- The body of a robot's two-finger gripper. It holds motor, screw bearing and circuit board.
- Datum: the tilt axis is y. x points to the fingers, and z is the height.
- Bracket: two ears 54.08 mm apart, each with M3 clearance holes every 30° on a 26 mm circle. Its web passes 28 mm from the tilt axis, and the body must swing past it.
- Two cover plates, 5 mm thick with 1.2 mm chamfers, lie 24 mm apart. Each has four M2.5 screws at x = 0 and 39, y = ±23.
- Gear motor on x: 22 × 43 mm, front face at x = 34. Its front flange, 33.5 × 11 mm and 4 mm thick, is turned 32° from y and has two M3 threads on a 27.5 mm circle.
- Thrust bearing 12 × 4.5 mm, ending at x = 45, with a 12 × 1 mm washer behind the screw's 11 mm hub. Gripping pulls outward with up to 600 N. A set screw in the hub at x = 38.3 needs a key.
- Board 43.4 × 23.8 × 1.6 mm, across the tail.
- Cable boot: 7 mm hole in one flank. An M5 × 6 mm blanking screw closes a second hole above it.
- 3,000 a year.

At 3,000 a year a die isn't needed: the frame is milled from 6061 plate, 24 mm high, and 54 mm wide where it fits between the ears.

One room of 53.5 × 40 mm, open above and below, takes motor and board. Two upright 2.5 mm grooves near the tail hold the board's edges. The side walls are 7 mm thick, which gives the tilt screws 7 mm of thread and leaves room for the plates' screws. The tail ends at x = −22. With the chamfered plates on, its corner swings at √(22² + 15.8²) = 27.1 mm, so it clears the web by 0.9 mm.

The front wall is 11 mm thick. A 12.12 mm bore guides the thrust bearing, and a 1 mm lip at its bottom takes the push when the fingers open. Two holes let the motor's screws pass through the wall, so they can also hold a plate against the 600 N. A 3.4 mm hole from above reaches the hub's set screw.

CAD program (FreeCAD, mm):

```python
"""Gripper frame."""

import FreeCAD as App
import Part
from FreeCAD import Vector
import math

PITCH = {2: 0.4, 2.5: 0.45, 3: 0.5, 4: 0.7, 5: 0.8, 6: 1, 8: 1.25}
CLEARANCE = {2: 2.2, 2.5: 2.7, 3: 3.4, 4: 4.5, 5: 5.5, 6: 6.6}
LEAD_IN = 0.4
PILOT_PLAY = 0.12


class Holes:
    def __init__(self, at, d, depth):
        self.at, self.d, self.depth = at, d, depth

    def __iter__(self):
        return iter((self.at, self.d, self.depth))


def polar(radius, angle):
    return radius * math.cos(math.radians(angle)), radius * math.sin(math.radians(angle))


def bolt_circle(diameter, count, start=0):
    return [polar(diameter / 2, start + 360 * k / count) for k in range(count)]


BOARD_T = 1.6
TILT_HOLES = Holes([polar(13, a) for a in (30, 150, 210)], 3, 7)
BODY_W = 54
BODY_H = 24
FRAME_HALF = [(-22, 27, 5), (49, 27, 7), (56, 32, 4), (59, 32, 0.8), (59, 29.8, 0.8), (45, 21.5, 7)]  # x, y, corner radius
FRAME_ROOM = (-19.5, 34, 40)
NOSE_X = FRAME_HALF[-1][0]
CARD_X = -15.6
CARD_GUIDES = Holes([(CARD_X + BOARD_T / 2, y) for y in (-20.9, 20.9)], 2.5, BODY_H)
PLATE_HOLES = Holes([(x, y) for x in (0, 39) for y in (-23, 23)], 2.5, 7)
MOTOR_TURN = 32
MOTOR_HOLES = Holes(bolt_circle(27.5, 2, MOTOR_TURN), 3, 4)
OUTLET_AT = (26, -5)
OUTLET_D = 7
BLANK_AT = (25, 6.5)
THRUST_D = 12
THRUST_LIP = 1
LIP_BORE = 7
HUB_SCREW_X = 38.3


def outline(corners):
    """A closed face at the underside through (x, y) corners; the third number rounds that corner."""
    points = [Vector(x, y, -BODY_H / 2) for x, y, size in corners]
    arcs = []
    for k, corner in enumerate(points):
        size = corners[k][2]
        back = (points[k - 1] - corner).normalize()
        ahead = (points[(k + 1) % len(points)] - corner).normalize()
        inward = (back + ahead).normalize()
        half_angle = back.getAngle(ahead) / 2
        reach = size / math.tan(half_angle)
        middle = corner + inward * (size / math.sin(half_angle) - size)
        arcs.append((corner + back * reach, middle, corner + ahead * reach))
    edges = []
    for k, arc in enumerate(arcs):
        edges.append(Part.LineSegment(arcs[k - 1][2], arc[0]).toShape())
        edges.append(Part.Arc(*arc).toShape())
    return Part.Face(Part.Wire(edges))


def drill(part, plane, at, diameter, depth):
    for u, v in at:
        hole = Part.makeCylinder(diameter / 2, depth, Vector(u, v, -depth))
        part = part.cut(hole.transformed(plane.toMatrix()))
    return part


def tap(part, plane, at, diameter, depth):
    """Blind threads, drilled three pitches deeper."""
    part = drill(part, plane, at, diameter, depth)
    return drill(part, plane, at, diameter - PITCH[diameter], depth + 3 * PITCH[diameter])


def seat_bore(part, plane, diameter, depth):
    """A bore with a lead-in."""
    part = drill(part, plane, [(0, 0)], diameter, depth)
    lead_in = Part.makeCone(diameter / 2 - LEAD_IN, diameter / 2 + LEAD_IN, 2 * LEAD_IN, Vector(0, 0, -2 * LEAD_IN))
    return part.cut(lead_in.transformed(plane.toMatrix()))


def level(z):
    return App.Placement(Vector(0, 0, z), App.Rotation())


def underside(z):
    """The plane at z, facing down; its v is -y."""
    return App.Placement(Vector(0, 0, z), App.Rotation(Vector(1, 0, 0), Vector(0, -1, 0), Vector(0, 0, -1), "ZXY"))


def mirrored(half):
    return [*half, *((x, -y, *rest) for x, y, *rest in reversed(half))][::-1]


def flank(side, y):
    """The plane at side * y, facing outward; u is x for the near side (-1) and -x for the far one, v is z."""
    turn = App.Rotation(Vector(-side, 0, 0), Vector(0, 0, 1), Vector(0, side, 0), "ZXY")
    return App.Placement(Vector(0, side * y, 0), turn)


def frame_room():
    rear, front, width = FRAME_ROOM
    return outline([
        (rear, -width / 2, 5),
        (front, -width / 2, 5),
        (front, width / 2, 5),
        (rear, width / 2, 5),
    ])


nose = App.Placement(Vector(NOSE_X, 0, 0), App.Rotation(Vector(0, 1, 0), Vector(0, 0, 1), Vector(1, 0, 0), "ZXY"))
wall = NOSE_X - FRAME_ROOM[1]

frame = outline(mirrored(FRAME_HALF)).extrude(Vector(0, 0, BODY_H))
frame = frame.cut(frame_room().extrude(Vector(0, 0, BODY_H)))
frame = drill(frame, level(BODY_H / 2), *CARD_GUIDES)
frame = seat_bore(frame, nose, THRUST_D + PILOT_PLAY, wall - THRUST_LIP)
frame = drill(frame, nose, [(0, 0)], LIP_BORE, wall)
frame = drill(frame, level(BODY_H / 2), [(HUB_SCREW_X, 0)], CLEARANCE[3], BODY_H / 2 - LIP_BORE / 2)
frame = drill(frame, nose, MOTOR_HOLES.at, CLEARANCE[3], wall)
for face in (level(BODY_H / 2), underside(-BODY_H / 2)):
    frame = tap(frame, face, *PLATE_HOLES)
for side in (-1, 1):
    frame = drill(frame, flank(side, BODY_W / 2), *TILT_HOLES)
frame = drill(frame, flank(-1, BODY_W / 2), [OUTLET_AT], OUTLET_D, TILT_HOLES.depth)
frame = drill(frame, flank(-1, BODY_W / 2), [BLANK_AT], 5, TILT_HOLES.depth)

result = frame.removeSplitter()
Part.show(result)
```
